Between a landing gear's trailing arm and its strut runs a link that carries 70 kN of push in the hardest landing. Its two 20 mm pins are parallel and 120 mm apart, each in a pressed-in bronze bush 24 mm outside and 18 mm wide, with a 3 mm grease hole through one side of its wall, within slots of 18.2 mm. The upper pin sits on the axis of a tube of 42 mm bore, 57 mm inside its mouth, and the link tilts there up to 8°. That pin needs grease, yet a grease gun reaches only the part of the link outside the tube. The shop can drill 14 diameters deep. Make 40 a year, for slush, grit and -55 to +70 °C.

Grease for the hidden pin has to travel through the link itself. A 7.5 mm gallery, 105 mm deep and so 14 diameters, is drilled from the upper eye's outer end down the shank to an M5 nipple hole 36 mm from the lower pin. The pressed-in bush closes the drill's entry; its grease hole must be turned toward the shank, to meet the gallery.

The shank is 16 × 16 mm. Less the gallery and corners it keeps 190 mm², so 70 kN gives 368 MPa. The upper eye is 40 mm across, with a neck of 100 mm radius to lead the load round the gallery. Its edges need their 5 mm rounds: square ones would reach 21.5 mm from the axis in a bore of 21 mm radius.

It is milled from 42CrMo4, hardened to 40 HRC, ground at the eyes, zinc plated and then baked at once, as steel this hard can crack from the hydrogen that plating leaves in it. The gallery's edge at the upper eye is the weak spot; I estimate that it just reaches yield in the hardest landing.

CAD program (CadQuery, mm):

```python
"""Connecting link. The origin is the middle of the lower eye; the upper pin is called the wrist pin."""

from math import sqrt
import cadquery as cq

NIPPLE = 5
ROD_L = 120
ROD_W = 16
ROD_EYES = (19, 20)
ROD_ROUND = 5
ROD_NIPPLE = 36
ROD_GALLERY = 7.5, ROD_L + ROD_EYES[1] - ROD_NIPPLE + 1  # from the nipple to the wrist pin
ROD_NECKS = 12, 100  # the wrist's eye is thick and its neck long, to carry the load round the gallery
EYE_BUSH = 24


def neck_ends(r, neck):
    """Where a neck leaves the shank, and where it meets its eye, from the eye's centre."""
    y = ROD_W / 2 + neck
    x = sqrt((r + neck) ** 2 - y**2)
    return x, (x * r / (r + neck), y * r / (r + neck))


def rod_outline():
    (big, wrist), half = ROD_EYES, ROD_W / 2
    x1, (bx, by) = neck_ends(big, ROD_NECKS[0])
    x2, (wx, wy) = neck_ends(wrist, ROD_NECKS[1])
    return (
        cq.Workplane("XY", origin=(0, 0, -half))
        .moveTo(x1, half)
        .lineTo(ROD_L - x2, half)
        .tangentArcPoint((ROD_L - wx, wy), relative=False)
        .threePointArc((ROD_L + wrist, 0), (ROD_L - wx, -wy))
        .tangentArcPoint((ROD_L - x2, -half), relative=False)
        .lineTo(x1, -half)
        .tangentArcPoint((bx, -by), relative=False)
        .threePointArc((-big, 0), (bx, by))
        .tangentArcPoint((x1, half), relative=False)
        .close()
    )


rod = rod_outline().extrude(ROD_W).faces("|Z").edges().fillet(ROD_ROUND)

bushes = (
    cq.Workplane("XY", origin=(0, 0, -ROD_W / 2))
    .pushPoints([(0, 0), (ROD_L, 0)])
    .circle(EYE_BUSH / 2)
    .extrude(ROD_W)
)
gallery = (
    cq.Workplane("YZ", origin=(ROD_L + ROD_EYES[1] - ROD_GALLERY[1], 0, 0))
    .circle(ROD_GALLERY[0] / 2)
    .extrude(ROD_GALLERY[1])
)
nipple = cq.Workplane("XY", origin=(ROD_NIPPLE, 0, 0)).circle(NIPPLE / 2).extrude(ROD_W / 2)

result = rod.cut(bushes).cut(gallery).cut(nipple)
```
